- Lower half of a box for one motor's speed controller, taped on a quadcopter's arm under the propeller.
- Datum: middle of the underside, x along the arm.
- Tape below: 26 × 14 mm.
- Circuit board: 30.8 × 14.8 × 1.2 mm, underside at height 3.4, with parts on both faces.
- Leads: three of 1.6 mm leave at one end; two of 2.2 mm and a thin one at the other.
- Lid: same outline, meets this half at height 7. On the −y side it has two lugs at x = ±9.5, each 4.8 mm wide, 0.9 mm long and 1 mm high, standing on the seam's height; they hook in at a 10° slant. On the +y side a springy tongue hangs 0.2 mm off the wall, with an eye 7.3 mm wide whose lower edge is at height 3.0.
- Soft pads inside push the lid upward.
- Board parts reach 93 °C; vibration and crashes.
- 6,000 a year; opened only for repairs.

At 6,000 a year this is a moulding, and I want a mould that simply opens and shuts. Plain ABS softens too near 93 °C, so I take PC-ABS.

The tray is 33.5 × 17.5 mm at the seam with 1.1 mm walls, which leaves about 0.2 mm round the board. Four small ledges at the ends carry it at 3.4 mm and keep the parts underneath off the floor. Both end walls are cut down to 4.6 mm over a 13 mm width for the leads.

On the −y side two loops reach over the lid's lugs, with 0.2 mm of play. They are open underneath, so one mould half forms the underside of each bar and the other half its top. On the +y side a barb stands out 1.25 mm with a flat underside at 3.2 mm, which catches the tongue's eye, and a sloping top that spreads the tongue as the lid shuts. Its flanks lean 3.5°, so the mould halves close on a slope. The outside walls have 1° of draft.

The model, in CadQuery:

```python
"""ESC case."""

from math import radians, tan
import cadquery as cq

CASE_L, CASE_W, CASE_SEAM, CASE_WALL, CASE_R, DRAFT = 33.5, 17.5, 7, 1.1, 1.2, 1
SHUT_OFF = 3.5  # the lean of edges along which the mould's halves shut on each other
CASE_MOUTH_W, CASE_MOUTH_Z, CASE_EDGE_R = 13, (4.6, 9), 0.3
BARB_W = 6.8
BARB_OUT = 1.25
BARB_Z = 3.2
BARB_H = 2.5
LATCH_PLAY = 0.2
HINGE_X = 9.5
HINGE_W = 7.5
HINGE_T = 1.2
LUG_W = 4.8
LUG_H = 1
LID_SWING = 10
RIB_W, RIB_OUT, LEDGE_Y = 1.2, 1.4, 5.5
ESC_BOARD_Z = 3.4
FOOT = (True, True, False)


def case_body(depth, inset=0):
    """The case's outside, or its room, from the seam down."""
    outline = (
        cq.Sketch()
        .rect(CASE_L - 2 * inset, CASE_W - 2 * inset)
        .vertices()
        .fillet(CASE_R - 0.7 * inset)
    )
    return (
        cq.Workplane("XY", origin=(0, 0, CASE_SEAM))
        .workplane(invert=True)
        .placeSketch(outline)
        .extrude(depth, taper=DRAFT)
        .faces("<Z")
        .edges()
        .fillet(CASE_EDGE_R)
    )


def side_profile(*points, x=0):
    """An outline (y, z) on the plane across the case at x."""
    return cq.Workplane("YZ", origin=(x, 0, 0)).polyline(points).close()


def flared(width, z):
    """A slab across x that has this width at the height z, and widens up to the seam for the mould's shut-off."""
    half = width / 2
    lean = (CASE_SEAM - z) * tan(radians(SHUT_OFF))
    return (
        cq.Workplane("XZ")
        .polyline([(-half, z), (half, z), (half + lean, CASE_SEAM), (-half - lean, CASE_SEAM)])
        .close()
        .extrude(CASE_W, both=True)
    )


def case_mouths():
    return (
        cq.Workplane("XY", origin=(0, 0, CASE_MOUTH_Z[0]))
        .pushPoints([(-CASE_L / 2, 0), (CASE_L / 2, 0)])
        .box(3 * CASE_WALL, CASE_MOUTH_W, CASE_MOUTH_Z[1] - CASE_MOUTH_Z[0], centered=FOOT)
    )


wall = CASE_W / 2
case = case_body(CASE_SEAM).cut(case_body(CASE_SEAM - CASE_WALL, CASE_WALL)).cut(case_mouths())

# ledges under the board's ends
ledges = (
    cq.Workplane("XY", origin=(0, 0, CASE_WALL / 2))
    .rarray(CASE_L - 2 * CASE_WALL - RIB_OUT + 0.4, 2 * LEDGE_Y, 2, 2)
    .box(RIB_OUT + 0.4, RIB_W, ESC_BOARD_Z - CASE_WALL / 2, centered=FOOT)
)
case = case.union(ledges)

barb = side_profile(
    (wall - 0.5, BARB_Z),
    (wall + BARB_OUT, BARB_Z),
    (wall + BARB_OUT, BARB_Z + 0.6),
    (wall - 0.5, BARB_Z + BARB_H + 0.9),
).extrude(BARB_W, both=True)
case = case.union(barb.intersect(flared(BARB_W, BARB_Z)))

face, foot, bar = -wall - LATCH_PLAY, CASE_SEAM - LUG_H, CASE_SEAM + LUG_H + LATCH_PLAY
for x in (-HINGE_X, HINGE_X):  # the lid's lugs hook under the knuckles at a slant, and the lid swings down
    knuckle = side_profile(
        (0.5 - wall, foot),
        (0.5 - wall, CASE_SEAM),
        (face, CASE_SEAM),
        (face, bar),
        (face - HINGE_T * tan(radians(LID_SWING)), bar + HINGE_T),
        (face - HINGE_T, bar + HINGE_T),
        (face - HINGE_T, foot),
        x=x,
    ).extrude(HINGE_W / 2, both=True)
    lug_room = cq.Workplane("XY", origin=(x, -wall - HINGE_T, foot)).box(
        LUG_W + 2 * LATCH_PLAY, 2 * HINGE_T, bar - foot, centered=FOOT
    )
    case = case.union(knuckle).cut(lug_room)

result = case
```
